This part carries a toggle clamp beside a riser on a hand-carried jig, where every gram counts.

Axes from the clamp's lower bolt: x toward the riser, z up, y away from the jig's middle.

1. The clamp's two base plates straddle the part with 12 mm between them. Their bolts run in 8 mm sleeves at z 0 and z 30.
2. The riser lies on the −y side and is 44 mm wide, centred on x 37. It has a tenon along x, 10 mm wide, centred on z 0, which must enter 4 mm.
3. Two M6 screws come through the tenon at x 26 and 48 and reach 7.5 mm past its end. One 6 mm dowel, at x 37, stands in 8 mm.
4. The clamp is pushed with 1 kN along −x, at a point 51 mm below the bolt and 33 mm toward the jig's middle.

Ten a year. The workshop is dry.

The push twists the riser joint by 1 kN × 51 mm = 51 N m. Two M6 screws hold little more than 40 N m by friction, so the groove has to be able to carry it all: 51,000 / (2 × 4 × 22² / 3) = 40 MPa. That suits 7075-T6, which is light and strong enough for threads only 8 mm deep.

The part is an L, milled from 12 mm thickness to fill the gap between the clamp's plates. The upright is 24 mm wide and 50 high, with two reamed sleeve bores. The lower one takes about 2.7 kN, or 28 MPa of bearing. The foot is 69 mm long and 23 high, and leaves 7 and 6 mm of metal below and above the groove.

The groove is 10.02 mm wide. It runs out through the foot's end and stops in a cutter radius 5.5 mm short of the sleeve bore. The inside corner has a 5 mm radius.

CAD program (CadQuery, mm):

```python
"""Far tongue. The origin is the L's outer bottom corner, at mid-thickness; the clamp's lower bolt is at x 10, z 12."""

import cadquery as cq

PITCH = 11
SCREW = 6
DOWEL = 6
OFF_SIZE = 0.02  # a seat is so much under size for a pressed pin or key, and over it for a slip fit
DOWEL_SEAT = DOWEL - OFF_SIZE
TENON_W, GROOVE_DEPTH = 10, 4  # where a clamp's force twists a joint, a tenon lies in a groove, with two screws and one dowel
LEAD_IN, THREAD_MOUTH = 0.3, 0.5
TONGUE_T = 12
BASE_BOLTS = ((0, -34), (-30, -34))
BOLT_SLEEVE = 8
TONGUE_END = -24
LEVEL_X = -423
RISER_X = -352
RISER_W = 44
TONGUE_L, TONGUE_H, TONGUE_LEG, TONGUE_ARM, TONGUE_BELOW = 69, 50, 24, 23, 12
INSIDE_R = 5  # left by the cutter
# Twisted by 51 N m: the screws' friction holds 43, and the tenon alone would bear it all at 40 MPa
ROW_X = RISER_X - (LEVEL_X - TONGUE_END)
GROOVE_FLOOR = -TONGUE_T / 2 + GROOVE_DEPTH


def bore(d, edge, start):
    """A round hole along y, from start to the tongue's back, chamfered at both mouths."""
    end = TONGUE_T / 2
    return (
        cq.Workplane("XY")
        .polyline([
            (0, start),
            (d / 2 + edge, start),
            (d / 2, start + edge),
            (d / 2, end - edge),
            (d / 2 + edge, end),
            (0, end),
        ])
        .close()
        .revolve(360, (0, 0, 0), (0, 1, 0))
    )


def groove(length):
    """Straight for the tenon's length; it runs out in a round."""
    width = TENON_W + OFF_SIZE
    return (
        cq.Workplane("XZ", origin=(ROW_X, GROOVE_FLOOR, TONGUE_BELOW))
        .slot2D(length + 1 + width, width)
        .extrude(GROOVE_DEPTH)
    )


def angle_block(width, foot, foot_t, height, wall):
    """An L with its heel at the origin, the foot along x and the wall along z."""
    return (
        cq.Workplane("XZ")
        .polyline([(0, 0), (foot, 0), (foot, foot_t), (wall, foot_t), (wall, height), (0, height)])
        .close()
        .extrude(width / 2, both=True)
    )


tongue = (
    angle_block(TONGUE_T, TONGUE_L, TONGUE_ARM, TONGUE_H, TONGUE_LEG)
    .edges("|Y")
    .edges(cq.selectors.NearestToPointSelector((TONGUE_LEG, 0, TONGUE_ARM)))
    .fillet(INSIDE_R)
)

sleeve_bore = bore(BOLT_SLEEVE, LEAD_IN, -TONGUE_T / 2)
for x, z in BASE_BOLTS:
    tongue = tongue.cut(sleeve_bore.translate((TONGUE_END - z, 0, TONGUE_BELOW - x)))

tongue = tongue.cut(groove(RISER_W))

thread = bore(SCREW, THREAD_MOUTH, GROOVE_FLOOR)
for x in (-PITCH, PITCH):
    tongue = tongue.cut(thread.translate((ROW_X + x, 0, TONGUE_BELOW)))
tongue = tongue.cut(bore(DOWEL_SEAT, LEAD_IN, GROOVE_FLOOR).translate((ROW_X, 0, TONGUE_BELOW)))

result = tongue
```
